A robot's harness, a bundle Ø36 across, rises through a steel tube of 42 mm bore on the turning axis. The turret above twists it by 170° each way, thousands of times a week. We need something at each end of the tube that keeps the cables off metal edges.

The same piece should fit both places. Below, the cast base has a Ø46 bore, 12 mm long and open at its far end, under a recess Ø52.4 × 3.2; the tube's flange closes that recess. Above, the turret has a Ø46 bore 6 mm long with free room beyond, and its flat mouth lies 4 mm beyond the tube's end. Grease may reach the parts. With two in each robot, that makes 800 a year.

The cables slide and twist against this piece, so it should be smooth plastic. Acetal slides well, tolerates grease and turns cleanly from hollow bar. A mould would not pay for 800 a year.

The bore is 38 mm: 2 mm wider than the bundle, but 4 mm narrower than the steel tube, so the cables touch the plastic first. Both mouths have a 3 mm radius within the 4 mm wall, which leaves no sharp edge as the harness twists.

The outside is 0.08 mm over the 46 mm bore, for a press fit. A collar, Ø52 × 3, sets the depth. In the base it is trapped under the tube's flange. In the turret it leaves 1 mm to the tube's end, so a loose guide could not drop out. The whole piece is 17 mm long.

CAD program (build123d, mm):

```python
"""Cable guide."""

import math
from build123d import *

def belt(wheels, less=0):
    """The outline of a belt laid anticlockwise round wheels (x, y, r); a negative r presses it in. less: so much smaller all round."""
    wheels = [(Vector(x, y), r - less) for x, y, r in wheels]
    runs = []
    for (a, ra), (b, rb) in zip(wheels, wheels[1:] + wheels[:1]):
        way = (b - a).normalized().rotate(Axis.Z, math.degrees(math.asin((ra - rb) / (b - a).length)))
        out = Vector(way.Y, -way.X)
        runs.append((a + out * ra, b + out * rb, way))
    edges = []
    for (_, end, way), (start, far, _) in zip(runs[-1:] + runs[:-1], runs):
        if (end - start).length > 1e-6:
            edges.append(Edge.make_tangent_arc(end, way, start))
        edges.append(Edge.make_line(start, far))
    return Face(Wire(edges))


def outline(*corners):
    """A polygon of corners (x, y) or (x, y, radius)."""
    points = [Vector(*c[:2]) for c in corners]
    if sum(a.cross(b).Z for a, b in zip(points, points[1:] + points[:1])) < 0:
        points, corners = points[::-1], corners[::-1]
    wheels = []
    for before, p, after, c in zip(points[-1:] + points[:-1], points, points[1:] + points[:1], corners):
        a, b, r = (before - p).normalized(), (after - p).normalized(), c[2] if len(c) > 2 else 0
        centre = p + (a + b).normalized() * (r / math.sin(math.radians(a.get_angle(b)) / 2)) if r else p
        wheels.append((centre.X, centre.Y, math.copysign(r, b.cross(a).Z)))
    return belt(wheels)


def turned(*corners, mode=Mode.ADD):
    """Revolves corners (radius, z) about Z."""
    return revolve(Plane.XZ * outline(*corners), Axis.Z, mode=mode)


def machine(cuts):
    add([place * cutter for cut in cuts.values() for cutter in [cut.cutter()] for place in cut.places()], mode=Mode.SUBTRACT)


GUIDE_BORE, GUIDE_D, GUIDE_COLLAR, GUIDE_COLLAR_T, GUIDE_L = 38, 46, 52, 3, 17  # the bushes at both ends of the cable tube
GUIDE_TIGHT, GUIDE_MOUTH = 0.04, 3  # on its radius; the radius of both mouths
GUIDE_PROFILE = [(GUIDE_BORE / 2, GUIDE_L, GUIDE_MOUTH), (GUIDE_D / 2 - 0.5, GUIDE_L), (GUIDE_D / 2 + GUIDE_TIGHT, GUIDE_L - 1), (GUIDE_D / 2 + GUIDE_TIGHT, GUIDE_COLLAR_T), (GUIDE_COLLAR / 2, GUIDE_COLLAR_T),
                 (GUIDE_COLLAR / 2, 0), (GUIDE_BORE / 2, 0, GUIDE_MOUTH)]  # its bore is narrower than the tube's, so that the cables run on plastic
profile = GUIDE_PROFILE
cuts = None

with BuildPart() as piece:
    turned(*profile)
    if cuts:
        machine(cuts)

result = piece.part
```
